Joins a motor tube to the box behind it; 1,000 a year. Origin: motor axis at the tube's rear end; y up, z rearward, mm.

- Tube: 41 bore, 45 outside; three M2.5 radial screws at z −4, at 125, 245 and 5 degrees.
- Bearing 608 (22 × 7), z −4.4 to 2.6, held both ways; circlip 22 × 1 ahead. Its 8 mm shaft runs on, thinner, to z 28.
- Ahead, from z −7.5: spacer and Hall board, three M2 screws at radius 16, at 30, 150 and 270 degrees.
- Leads: in a stem 5 across at (15, −5.5), which also sets the winding's angle to the Hall sensors within a degree, and in a tube 5.4 across at (−15, −5.5).
- Box: outside 48 wide at y −23 (corners R16), 42 at y 38 (R4). Inside: R19.5 below, 36.6 wide at y 32. Its end stands at z 10 on a 1 mm gasket, squeezed by a fifth.
- M3 screws: (±15, 24), tips at z 10; (±17, 31) and (±14, −14), tips at z 5.
- At z 15: M2 standoffs at (±15.3, 4), (0, −15.6); encoder at (±10.5, 14), collars 3.15.
- Load: 0.3 kg rotor, 30 N axial.

One side is round and the other is shaped like the box, so I mill it from a block of 6061: spigot, pocket and plate from one side, then ledge, pad and bosses from the other.

The spigot is 40.98 mm across and 7.5 long. The bearing is bonded into a 22.02 mm pocket between a shoulder and the circlip, so it can't move either way.

The plate is 4.2 mm thick. The upper cover screws pass right through it, and their tips end flush with its front. Their holes open inside the gasket, so these two go in with thread sealant. The gasket lies on its rim. Inside that, a ledge 0.8 mm high stops the box metal on metal, so the gasket is squeezed by 20 percent however hard the screws are driven. A pad 1.8 mm high centres the box with 0.15 mm of play on each side.

Bosses 5.8 mm high bring the standoffs, encoder and box screws to z 15. The encoder's two have 3.2 mm counterbores that locate its collars. The lead holes are 5.5 mm, chamfered at both ends to lead in the stem from the front and the tube from the rear. As drawn, the winding's angle can miss its degree: the stem has 0.25 mm of play each way, and the Hall board 0.1 mm on its screws, which at radius 16 makes 1.3 degrees. The stem's hole must come down to 5.1 mm, which leaves 0.5 degrees.

The model, in FreeCAD:

```python
"""Rear shield. Its z starts at the spigot's front face, which is z -7.5 in the brief."""

import math
import FreeCAD as App
import Part
from FreeCAD import Vector

AXIS_HEIGHT = 23
LEAD_IN = 0.3
SLIP = 0.02  # comes off a spigot
PITCH = {2: 0.4, 2.5: 0.45, 3: 0.5, 4: 0.7, 12: 1.5, 16: 1.5}
TAP_DRILL = {2: 1.6, 2.5: 2.05, 3: 2.5, 4: 3.3, 12: 10.5, 16: 14.5}
DRILL_POINT = 140
ROTOR_BEARING = (8, 22, 7, 12.5)  # 608-2Z C3
SHIELD_CLIP = (23, 1, 2.5, 4.2, 2, 5.1)  # DIN 472 22 x 1
CLIP_PLAY = 0.1
GEARHEAD_L = 55.5
MOTOR_D, FRONT_RIM, TUBE_L, REAR_RIM, PLATE_T = 45, 3, 103.5, 5, 4.2
TUBE_BORE = 41
REAR_SPIGOT_L = 7.5
SHAFT_HOLE = 13  # lets a press sleeve reach the inner ring
RADIAL_SCREW = 2.5
RADIAL_FROM_END = 4
RADIAL_TURN = 125
RADIAL_ANGLES = (0, 120, 240)
RADIAL_DEPTH = 4.8
TUBE_AT = GEARHEAD_L + FRONT_RIM
REAR_SHIELD_AT = TUBE_AT + TUBE_L - REAR_SPIGOT_L
SHIELD_CLIP_AT = REAR_SHIELD_AT + 2.1
REAR_BEARING_AT = SHIELD_CLIP_AT + SHIELD_CLIP[1]
BOX_TOP = 38
BOX_TOP_HALF = 21
BOX_FOOT_HALF = 24
BOX_TOP_R = 4
BOX_FOOT_R = 16
BOX_INNER_R, BOX_ROOF, BOX_ROOF_HALF = 19.5, 32, 18.3
GASKET_GAP = 0.8
LEDGE_W = 0.8
TIE_DEPTH = 5
UPPER_TIES = [(17, 31), (-17, 31)]
LOWER_TIES = [(14, -14), (-14, -14)]
BOX_SCREWS = [(15, 24), (-15, 24)]
BOX_THREAD_DEPTH = 6
BOX_BOSS_D = 6
PAD_H, PAD_PLAY, PAD_SCALLOP_R, BOSS_D, BOSS_H = 1.8, 0.15, 3, 5, 5.8
LEAD_HOLE_D, PHASE_HOLE, HALL_HOLE = 5.5, (15, -5.5), (-15, -5.5)
BOARD_THREAD_DEPTH = 5
HALL_SCREWS = [(16 * math.cos(math.radians(a)), 16 * math.sin(math.radians(a))) for a in (30, 150, 270)]
POSTS = [(15.3, 4), (-15.3, 4), (0, -15.6)]
READER_SCREWS = [(10.5, 14), (-10.5, 14)]
COLLAR_HOLE = 3.2
COLLAR_DEPTH = 0.6


def clip_groove(d, clip, front, behind=None):
    """The groove of a circlip in a bore or shaft of diameter d, which may go on with another diameter behind it."""
    rear = front + clip[1] + CLIP_PLAY
    return [(d, front), (clip[0], front), (clip[0], rear), (behind or d, rear)]


REAR_SEAT_D = ROTOR_BEARING[1] + SLIP
PLATE_FRONT = REAR_SPIGOT_L + REAR_RIM
PLATE_REAR = PLATE_FRONT + PLATE_T
REAR_SHIELD_L = PLATE_REAR + BOSS_H
REAR_POCKET = REAR_BEARING_AT + ROTOR_BEARING[2] - REAR_SHIELD_AT
BEARING_RELIEF_D = 18
REAR_SHIELD = ([(TUBE_BORE - SLIP, 0, 0.5), (TUBE_BORE - SLIP, REAR_SPIGOT_L), (MOTOR_D, REAR_SPIGOT_L), (MOTOR_D, PLATE_FRONT)],
               [(REAR_SEAT_D, 0, LEAD_IN), *clip_groove(REAR_SEAT_D, SHIELD_CLIP, SHIELD_CLIP_AT - CLIP_PLAY - REAR_SHIELD_AT), (REAR_SEAT_D, REAR_POCKET),
                (BEARING_RELIEF_D, REAR_POCKET), (BEARING_RELIEF_D, REAR_POCKET + 1), (SHAFT_HOLE, REAR_POCKET + 1), (SHAFT_HOLE, PLATE_FRONT)])


def chamfered(outside, inside):
    """Both sides of a turned outline as plain (diameter, z) corners, with the chamfers worked in."""
    loop = [*outside, *reversed(inside)]
    spread = []
    for k, (d, z, *edge) in enumerate(loop):
        if not (edge and edge[0]):
            spread.append([(d, z)])
            continue
        ways = [Vector((other[0] - d) / 2, other[1] - z, 0).normalize() * edge[0] for other in (loop[k - 1], loop[(k + 1) % len(loop)])]
        spread.append([(d + 2 * way.x, z + way.y) for way in ways])
    return sum(spread[:len(outside)], []), sum(spread[len(outside):], [])[::-1]


def turned(outside, inside):
    """The half section of a turned piece, to revolve about z."""
    outside, inside = chamfered(outside, inside)
    points = [Vector(d / 2, 0, z) for d, z in outside + inside[::-1]]
    return Part.Face(Part.makePolygon(points + points[:1]))


def polar(r, degrees):
    return (r * math.cos(math.radians(degrees)), r * math.sin(math.radians(degrees)))


def drilled_depth(thread, depth):
    """How deep the full diameter of the tap drill goes for a blind thread."""
    return round(depth + 1.5 * PITCH[thread] + 0.15, 1)


def point_length(d):
    return d / 2 / math.tan(math.radians(DRILL_POINT / 2))


def tapped(thread, depth):
    """A blind tapped hole that runs from the origin along +z, with the drill's point."""
    core, floor = TAP_DRILL[thread], drilled_depth(thread, depth)
    half = turned([(thread, -0.5), (thread, depth), (core, depth), (core, floor)], [(0, -0.5), (0, floor + point_length(core))])
    return half.revolve(Vector(0, 0, 0), Vector(0, 0, 1), 360)


def radial(r, degrees, z):
    """A place on a round face, with its z toward the axis."""
    return App.Placement(Vector(*polar(r, degrees), z), App.Rotation(Vector(0, 0, 1), Vector(*polar(-1, degrees), 0)))


def downward(x, y, z):
    return App.Placement(Vector(x, y, z), App.Rotation(Vector(1, 0, 0), 180))


def rounded(corners):
    """An outline through (x, y, radius)."""
    arcs = []
    for k, (x, y, r) in enumerate(corners):
        corner = Vector(x, y, 0)
        back, ahead = [(Vector(other[0], other[1], 0) - corner).normalize() for other in (corners[k - 1], corners[(k + 1) % len(corners)])]
        half = back.getAngle(ahead) / 2
        middle = (back + ahead).normalize()
        reach = r / math.tan(half)
        arcs.append((corner + back * reach, corner + middle * (r / math.sin(half) - r), corner + ahead * reach))
    edges = []
    for k, arc in enumerate(arcs):
        edges.append(Part.Arc(*arc).toShape())
        edges.append(Part.makeLine(arc[2], arcs[(k + 1) % len(arcs)][0]))
    return Part.Face(Part.Wire(edges))


def box_outline():
    return rounded([(-BOX_FOOT_HALF, -AXIS_HEIGHT, BOX_FOOT_R), (BOX_FOOT_HALF, -AXIS_HEIGHT, BOX_FOOT_R), (BOX_TOP_HALF, BOX_TOP, BOX_TOP_R), (-BOX_TOP_HALF, BOX_TOP, BOX_TOP_R)])


def box_room(inset=0):
    r, half, roof = BOX_INNER_R - inset, BOX_ROOF_HALF - inset, BOX_ROOF - inset
    sides = Part.makePolygon([Vector(r, 0, 0), Vector(half, roof, 0), Vector(-half, roof, 0), Vector(-r, 0, 0)])
    arc = Part.Arc(Vector(-r, 0, 0), Vector(0, -r, 0), Vector(r, 0, 0)).toShape()
    return Part.Face(Part.Wire(sides.Edges + [arc]))


def shield_pad(inset, height):
    """The raised pilot that centres the box, or the ledge round it."""
    pad = box_room(inset).extrude(Vector(0, 0, height))
    scallops = [Part.makeCylinder(PAD_SCALLOP_R, height + 2, Vector(x, y, -1)) for x, y in UPPER_TIES + LOWER_TIES]
    return pad.cut(scallops).translated(Vector(0, 0, PLATE_REAR))


plate = box_outline().translated(Vector(0, 0, PLATE_FRONT)).extrude(Vector(0, 0, PLATE_T))
plate = plate.makeChamfer(LEAD_IN, [e for e in plate.Edges if abs(e.CenterOfMass.z - PLATE_FRONT) < 1e-3])
body = turned(*REAR_SHIELD).revolve(Vector(0, 0, 0), Vector(0, 0, 1), 360)
shield = plate.fuse(body).removeSplitter()
for inset, height in ((-LEDGE_W, GASKET_GAP), (PAD_PLAY, PAD_H)):
    shield = shield.fuse(shield_pad(inset, height)).removeSplitter()

# bosses of the standoffs, the reader and the box screws
bosses = [Part.makeCylinder(BOSS_D / 2, BOSS_H, Vector(x, y, PLATE_REAR)) for x, y in POSTS + READER_SCREWS]
bosses += [Part.makeCylinder(BOX_BOSS_D / 2, BOSS_H, Vector(x, y, PLATE_REAR)) for x, y in BOX_SCREWS]
shield = shield.multiFuse(bosses).removeSplitter()
shield = shield.cut([Part.makeCylinder(COLLAR_HOLE / 2, COLLAR_DEPTH, Vector(x, y, REAR_SHIELD_L - COLLAR_DEPTH)) for x, y in READER_SCREWS])

# ways for the shaft and the leads
ways = [Part.makeCylinder(SHAFT_HOLE / 2, REAR_SHIELD_L)]
ways += [Part.makeCylinder(LEAD_HOLE_D / 2, REAR_SHIELD_L, Vector(x, y, 0)) for x, y in (PHASE_HOLE, HALL_HOLE)]
shield = shield.cut(ways)
sink_r = LEAD_HOLE_D / 2 + LEAD_IN
shield = shield.cut([Part.makeCone(sink_r, 0, sink_r, Vector(x, y, z), Vector(0, 0, way))
                     for x, y in (PHASE_HOLE, HALL_HOLE) for z, way in ((0, 1), (PLATE_REAR + PAD_H, -1))])
shield = shield.cut([Part.makeCylinder(3 / 2, REAR_SHIELD_L, Vector(x, y, 0)) for x, y in UPPER_TIES])

small, tie, boss, across = tapped(2, BOARD_THREAD_DEPTH), tapped(3, TIE_DEPTH), tapped(3, BOX_THREAD_DEPTH), tapped(RADIAL_SCREW, RADIAL_DEPTH)
threads = [boss.transformed(downward(x, y, REAR_SHIELD_L).toMatrix()) for x, y in BOX_SCREWS]
threads += [tie.transformed(downward(x, y, PLATE_REAR).toMatrix()) for x, y in LOWER_TIES]
threads += [small.translated(Vector(x, y, 0)) for x, y in HALL_SCREWS]
threads += [small.transformed(downward(x, y, REAR_SHIELD_L).toMatrix()) for x, y in POSTS + READER_SCREWS]
threads += [across.transformed(radial(TUBE_BORE / 2, RADIAL_TURN + a, REAR_SPIGOT_L - RADIAL_FROM_END).toMatrix()) for a in RADIAL_ANGLES]
shield = shield.cut(threads)

result = shield.removeSplitter()
Part.show(result)
```
